Needed: 300 a year of the piece that closes the bottom of a vacuum valve's body and carries its seat. Take heights from the underside.
- The body is a tube, 41.3 mm outside and 38 mm inside with an unmachined bore. Its end sits at 3 mm, and the joint is welded from inside the body.
- A port tube, 9.53 mm outside and 6.23 mm inside, comes up from below. Its end stops at 7.5 mm, and it is welded from inside too.
- The seat plane is at 9 mm. A rubber ring of 16.5 mm mean diameter and 2.5 mm cord seals on it, then a flat metal face 24 mm across lands.
- That face can press with 4.2 kN.
- Ultra-high vacuum inside, baked at 200 °C.

The seat must stay flat although two welds are made close by, so it stands on its own raised boss. The boss is 26 mm across, 1 mm more on each side than the face that lands on it. Its top is 1 mm above the spigot, so a lap touches only the seat. The seam to the body runs along the spigot's upper edge, almost 6 mm outside the boss.

I turn the cap from 304L bar and lap the seat before welding. The spigot is 37.75 mm, to enter an unmachined 38 mm bore, and 5 mm long. The port tube bottoms in a 9.6 mm socket, and the 7.9 mm hole above it leaves a 0.8 mm shoulder to rest on, with the joint in reach of the torch.

With 8 mm of depth at the spigot, 4.2 kN taken as a point load bends the cap to about 85 MPa, averaged across its middle.

The model, in OpenSCAD:

```openscad
// Seat cap.

$fn = 96;

SOCKET_D = 9.6;
WELD_BORE = 7.9;
SHELL_D = 41.3;
SHELL_BORE = 38;
SHELL_PLAY = 0.25;  // on the diameter, where the spigot enters the unmachined body tube
CAP_RIM = 3;
CAP_SPIGOT = 5;  // the spigot's upper edge is the weld seam
SEAT_D = 26;
CAP_H = 9;
CAP_SOCKET = 7.5;
eps = 0.01;

// A cylinder on the axis, between two heights.
module boss(d, start, end) {
    translate([0, 0, start])
        cylinder(d = d, h = end - start);
}

difference() {
    union() {
        boss(SHELL_D, 0, CAP_RIM);
        boss(SHELL_BORE - SHELL_PLAY, CAP_RIM - eps, CAP_RIM + CAP_SPIGOT);
        boss(SEAT_D, CAP_RIM - eps, CAP_H);
    }
    boss(SOCKET_D, -eps, CAP_SOCKET);
    boss(WELD_BORE, CAP_SOCKET - eps, CAP_H + eps);
}
```
